In a pneumatic toggle clamp, the slider's pin runs between two tracks, one at each end. This part rolls in a track and takes the sideways thrust of the linkage.

Distances are from the linkage's middle plane:

- a link's outer face at 8.9 mm, moving with the pin;
- the track's floor at 21.5 mm, meeting the flanks in a 0.5 mm root radius;
- hardened, ground steel flanks, 28.1 mm apart, usable from 9.9 mm outward.

Requirements:

- It turns on a bought drawn-cup needle bearing, 14 × 20 × 12 mm, which needs a firm, round seat.
- Static load is 15.7 kN on one flank, and 6 kN at every clamping.
- Travel is 70 mm at 140 mm/s, greased for life.
- It also lands on the track's end at each closing.
- 4,000 a year.

The load sits on a single line of contact, so hardness decides. With at least 10.5 mm in contact and a 14 mm radius, 15.7 kN gives 0.418 × √(15,700 × 206,000 / (10.5 × 14)), about 2.0 GPa. Through-hardened 100Cr6 at about 61 HRC stands that; soft steel would dent.

The diameter is 28 mm, so the roller touches one flank and has 0.1 mm free at the other. It rolls instead of scrubbing on both. The width is 12 mm, the same as the bearing cup, which leaves 0.6 mm of side play in all between link and floor.

The bore is ground to 19.97 mm, a 0.03 mm press fit that holds the thin cup round. The wall is 4 mm. All four edges have 0.5 mm chamfers, which lead the cup in and keep the edge off the root of the track.

It is a plain ring: turned, hardened, then ground.

The part in CadQuery (millimetres):

```python
"""Track roller. A hardened tyre, as wide as the needle cup that is pressed into it.

z = 0 is one of its end faces, not the linkage's middle plane."""

import cadquery as cq

LEAD_IN = 0.5
ROLLER_D, ROLLER_W = 28, 12
ROLLER_CUP_D = 20
ROLLER_BORE = ROLLER_CUP_D - 0.03  # the cup's press fit


def ring(bore, outside, length, lead=LEAD_IN):
    """A plain ring on z = 0 with its four edges chamfered."""
    return (
        cq.Workplane("XY")
        .circle(outside / 2)
        .circle(bore / 2)
        .extrude(length)
        .faces("<Z or >Z")
        .edges()
        .chamfer(lead)
    )


result = ring(ROLLER_BORE, ROLLER_D, ROLLER_W)
```
